- Closes the sloping front face of a prosthetic knee, so that fingers and cloth stay out of the slot in which a crank and rod swing.
- Datum: the middle of the face's top edge. The face is flat, 60 mm wide and 58.5 mm high.
- The slot opens through the face from 14 mm below the datum down to the lower edge, and is up to 30 mm wide.
- The face has six M3 threads, 27 mm to either side of the centre line, at 7, 29 and 51 mm below the datum.
- The plate may pass the lower edge by up to 2 mm.
- It carries no working load, only knocks and the push of a hand.
- Worn in the dry, with sweat and the odd splash.
- Five a year.

This is a flat cover with no working load, so sheet is enough: 1 mm 5052-H32, laser-cut, tumbled and anodised all over. It needs no bend and no tool of its own.

The outline is 60 by 59 mm, which covers the whole face and passes its lower edge by half a millimetre. The corners have a 3 mm radius, so they don't catch cloth.

Six 3.4 mm holes match the M3 threads. They lie 3 mm from the side edges, which leaves 1.3 mm of metal outside each hole. That is little, but the screws only hold the plate down. With three screws down each side the sheet is held close beside the slot, and it spans at most 30 mm unsupported.

The part in OpenSCAD (millimetres):

```openscad
// Knee plate.

$fn = 96;

SIDES = [-1, 1];
CLEARANCE_M3 = 3.4;
FRAME_W = 60;
SHEET_T = 1;
BLOCK_TOP = 30;
BROW = [-25, BLOCK_TOP];
CHIN = [-42, -26];
FACE_L = norm(CHIN - BROW);
FACE_SCREWS = [for (down = [7, 29, 51], s = SIDES) [s * 27, -down]];
CORNER_R = 3;

module plate() {
    linear_extrude(SHEET_T)
        difference() {
            offset(r = CORNER_R)
                offset(delta = -CORNER_R)
                    translate([-FRAME_W / 2, -round(FACE_L)])
                        square([FRAME_W, round(FACE_L)]);
            for (p = FACE_SCREWS)
                translate(p)
                    circle(d = CLEARANCE_M3);
        }
}

plate();
```
